This piece tops the port fin of a drone and turns it inboard to hold the tailplane. Datum: y aft from the boom's nose, z up from its axis, x inboard from the fin's plane.

Below, the fin ends at z = 377, 187 mm long from y = 2,065 and 24 thick. Aft of y = 2,176 this is the rudder, which ends 1 mm lower and swings 25° each way. Inside the fin are free: z from 328 (the top of the fin's upper rib), y from the spar's rear face at 2,082 to the hinge post at 2,168, and up to 1.2 mm below the outside. The spar has screw holes at z = 338 and 362.

Inboard, a 3 mm rib closes the end at x = 69, centred on z = 422. It is 171 mm long from y = 2,065 and 24 high. A socket, 19.9 mm across and 26 long, passes through it at y = 2,121, with an M4 bolt from below. A 5 mm incidence pin enters at 2,195. A lead in a 15.8 mm conduit leaves at 2,146.

The rudder's hinge wire ends at y = 2,186, z = 392, and needs a removable stop. The tailplane loads it with 100 N, up or down. Outdoors, 60 a year.

A hollow elbow with seats inside it can't be drawn from a simple mould, and 60 a year wouldn't pay for a complicated one. I sinter it in PA12, mill the tailplane's seat and the slot for its pin, and paint it.

The load acts 72 mm from the fin's plane, so the root sees 7.2 N m. Counting only the 86 mm of chord that can reach into the fin, with 1.2 mm walls about 19 mm apart, that is 7,200 / (86 × 1.2 × 19) = 3.7 MPa. Thin walls are enough at the root, and the elbow turns on a 45 mm radius that the conduit can follow.

In the bend, thin walls alone would be too weak by the same count, since only the nose and the trailing edge would tie the two broad ones together. Halfway round, the moment is 5.9 N m, and 5,900 / (86 × 19) = 3.6 N would pull on each mm of the outer wall, which bows 16 mm off the straight. That would bend it with about 3.6 × 16 / 2 / (1.2² / 6) = 120 MPa, and sintered PA12 breaks at about 48. So two 2 mm webs stand at y = 2,110 and 2,132, from wall to wall, and run from the socket's block round the bend and down to the end of the foot. Even alone they see only 7,200 / (2 × 2 × 21.6² / 6) = 23 MPa in the foot, where they are lowest. The conduit passes 5 mm behind them, and all three cells are open at the foot, where the powder comes out.

Glue on the rim alone would peel. A box foot therefore goes 49 mm down into the fin, touching skins, spar and post, with two threaded inserts facing the spar's holes.

Solid blocks are left at the socket and the pin, and a collar at the conduit's end. The pin's hole is stretched 1 mm along the chord, so it sets the angle while the socket sets the place. Above the hinge wire a boss holds an insert for a set screw, reached from the top.

CAD program (CadQuery, mm):

```python
"""Port fin tip. The starboard one is drawn first, with x inboard, and then mirrored: in the result inboard is -x."""

import math
import cadquery as cq

LENGTH = 2300
SKIN, GLUE, PRINT_WALL = 1.0, 0.1, 1.2
BOND = 0.2  # the glue line round a rigid piece, which takes up the scatter of forming and sintering
FRAMING = SKIN + BOND
BED = 0.15  # a side: the glue line in a printed or laser-cut hole
FIN_KNEE = 10
FIN_TOP = 377
SKID_DEPTH = 85
FIN_ROOT, FIN_HEAD, TIP_TRAIL = (1992, LENGTH, 37), (2065, 2252, 24), 2236
SKID_RAKE, SKID_HEEL, TRAILING_EDGE = 190, 30, 2.4
TIP_BEND, TIP_REACH = 45, 72
TIP_Z = FIN_TOP + TIP_BEND
POST_Y = 2168
TIP_SCREWS = (338, 362)
TIP_WEBS, TIP_WEB = (2110, 2132), 2  # they tie the broad walls together, which the load would else bend where they are curved
SOCKET_Y = 2121
SOCKET_SEAT = 20
SOCKET_LENGTH = 26
SPOT_D = 8
INCIDENCE_Y, INCIDENCE_D, INCIDENCE_DEPTH, INCIDENCE_SLOT = 2195, 5.1, 8, 1  # for the tailplane's 5 mm pin, and slotted along the chord
LEAD_Y = 2146
GROMMET_D = 12
HINGE_Y = 2186
WIRE_Z = (80, 392)
WIRE_LOOSE = 3.5
WIRE_SCREW = 4
WIRE_SCREW_Z = WIRE_Z[1] + WIRE_SCREW
THIN_PLY = 3
SPAR = 4
SPAR_Y = 2078
RIBS = (240, 325)
CONDUIT_D = 15.8
CONDUIT_PROUD = 3
COLLAR = 7
INSERT_D = 4
INSERT_LENGTH = 4
BOSS_D = 8
BOSS_DEPTH = 6
M4_CLEAR = 4.5


def fin_size(z):
    """Leading edge, trailing edge and thickness of the fin at height z; below the knee it closes into the skid."""
    if z >= FIN_KNEE:
        share = (z - FIN_KNEE) / (FIN_TOP - FIN_KNEE)
        return tuple(a + (b - a) * share for a, b in zip(FIN_ROOT, FIN_HEAD))
    full = math.sqrt(1 - ((FIN_KNEE - z) / (FIN_KNEE + SKID_DEPTH)) ** 2)
    return FIN_ROOT[0] + SKID_RAKE * (1 - full), FIN_ROOT[1] - SKID_HEEL * (1 - full), FIN_ROOT[2] * full


def foil_x(y, lead, trail, thick, inset=0.0):
    def half(at):
        u = (at - lead) / (trail - lead)
        return 5 * thick * (0.2969 * math.sqrt(u) - 0.126 * u - 0.3516 * u ** 2 + 0.2843 * u ** 3 - 0.1036 * u ** 4) + u * TRAILING_EDGE / 2
    return half(y) - inset * math.hypot(1, (half(y + 0.01) - half(y - 0.01)) / 0.02)


def foil(lead, trail, thick, inset=0.0, count=12):
    radius = 1.1 * thick ** 2 / (trail - lead)
    nose, tail = lead + inset * max(1, inset / radius), trail - 12 * inset
    ys = [nose + (tail - nose) * (1 - math.cos(math.pi / 2 * k / count)) for k in range(1, count + 1)]
    side = [(foil_x(y, lead, trail, thick, inset), y) for y in ys]
    points = [*side[::-1], (0, nose), *((-x, y) for x, y in side)]
    return cq.Workplane("XY").spline(points, parameters=list(range(len(points)))).close().val()


def fin_body(low, high, inset=0.0):
    sections = [foil(*fin_size(z), inset).moved(cq.Location((0, 0, z))) for z in (low, high)]
    return cq.Workplane(obj=cq.Solid.makeLoft(sections, True))


def tip_section(run, inset=0.0):
    """The section of the fin tip so far along its bend and the straight stub after it."""
    turn = min(run / TIP_BEND, math.pi / 2)
    stub, whole = run - turn * TIP_BEND, TIP_BEND * math.pi / 2 + TIP_REACH - THIN_PLY - TIP_BEND
    plane = cq.Plane(
        origin=(TIP_BEND * (1 - math.cos(turn)) + stub, 0, FIN_TOP + TIP_BEND * math.sin(turn)),
        xDir=(math.cos(turn), 0, -math.sin(turn)),
        normal=(math.sin(turn), 0, math.cos(turn)),
    )
    section = foil(FIN_HEAD[0], FIN_HEAD[1] + (TIP_TRAIL - FIN_HEAD[1]) * run / whole, FIN_HEAD[2], inset)
    return section.moved(cq.Location(plane))


def tip_body(inset=0.0, count=12):
    whole = TIP_BEND * math.pi / 2 + TIP_REACH - THIN_PLY - TIP_BEND
    sections = [tip_section(inset + (whole - 2 * inset) * k / count, inset) for k in range(count + 1)]
    return cq.Workplane(obj=cq.Solid.makeLoft(sections))


def block(x=(-200, 200), y=(-100, 2400), z=(-200, 600)):
    """A box between limits, to trim with."""
    return cq.Workplane("XY", origin=(x[0], y[0], z[0])).box(x[1] - x[0], y[1] - y[0], z[1] - z[0], centered=False)


def spar_seats(y):
    return cq.Workplane("XZ", origin=(0, y, 0)).pushPoints([(0, z) for z in TIP_SCREWS])


TIP_BOLT_X = TIP_REACH - SOCKET_LENGTH / 2


def make_starboard_fin_tip():
    """The elbow that turns the fin inboard. Its box foot stands on the upper rib between spar and hinge post; it is screwed to the spar and bonded all round."""
    face, foot, back = TIP_REACH - THIN_PLY, RIBS[1] + THIN_PLY + GLUE, SPAR_Y + SPAR
    on_face = lambda y: cq.Workplane("YZ", origin=(face, y, TIP_Z))
    webs = [block(y=(y - TIP_WEB / 2, y + TIP_WEB / 2)) for y in TIP_WEBS]  # left standing in elbow and foot

    room = (
        tip_body(PRINT_WALL)
        .cut(block(x=(TIP_REACH - SOCKET_LENGTH - 2, TIP_REACH), y=(SOCKET_Y - SOCKET_SEAT / 2 - 2, SOCKET_Y + SOCKET_SEAT / 2 + 2)))
        .cut(block(x=(face - INCIDENCE_DEPTH - 2, TIP_REACH), y=(INCIDENCE_Y - INCIDENCE_D, INCIDENCE_Y + INCIDENCE_D)))
        .cut(cq.Workplane("XY", origin=(0, HINGE_Y, FIN_TOP)).circle(BOSS_D / 2 + 1).extrude(TIP_BEND))
        .cut(on_face(LEAD_Y).circle(CONDUIT_D / 2 + BED + SKIN).extrude(-(CONDUIT_PROUD + COLLAR)))
    )
    for web in webs:
        room = room.cut(web)

    box = fin_body(foot, FIN_TOP, FRAMING).intersect(block(y=(back, POST_Y - GLUE)))

    mouth = (
        fin_body(foot - 1, FIN_TOP + 2, FRAMING + PRINT_WALL)
        .intersect(block(y=(back + 2, POST_Y - 2)))
        .cut(spar_seats(back).circle(BOSS_D / 2).extrude(-BOSS_DEPTH))
    )
    for web in webs:
        mouth = mouth.cut(web)

    wire_screw = cq.Workplane("XY", origin=(0, HINGE_Y, WIRE_SCREW_Z))
    tip_bolt = cq.Workplane("XY", origin=(TIP_BOLT_X, SOCKET_Y, TIP_Z))
    return (
        tip_body()
        .union(box)
        .cut(room)
        .cut(mouth)
        .cut(spar_seats(back).circle(INSERT_D / 2).extrude(-BOSS_DEPTH))
        .cut(wire_screw.circle(WIRE_LOOSE / 2).extrude(-(WIRE_SCREW_Z - FIN_TOP), combine=False))
        .cut(wire_screw.circle(INSERT_D / 2).extrude(-(INSERT_LENGTH + 1), combine=False))
        .cut(wire_screw.circle(INSERT_D / 2 + 0.5).extrude(TIP_BEND, combine=False))
        .cut(on_face(SOCKET_Y).circle(SOCKET_SEAT / 2).extrude(-(SOCKET_LENGTH - THIN_PLY)))
        .cut(on_face(LEAD_Y).circle(GROMMET_D / 2).extrude(-CONDUIT_PROUD))
        .cut(on_face(LEAD_Y).workplane(offset=-PRINT_WALL).circle(CONDUIT_D / 2 + BED).extrude(-(CONDUIT_PROUD + COLLAR)))
        .cut(on_face(INCIDENCE_Y).slot2D(INCIDENCE_SLOT + INCIDENCE_D, INCIDENCE_D).extrude(-INCIDENCE_DEPTH - 2))
        .cut(tip_bolt.circle(SPOT_D / 2 + 0.5).extrude(-FIN_HEAD[2], combine=False))
        .cut(tip_bolt.circle(M4_CLEAR / 2 + 0.5).extrude(FIN_HEAD[2], combine=False))
    )


piece = make_starboard_fin_tip()

result = piece.mirror("YZ")
```
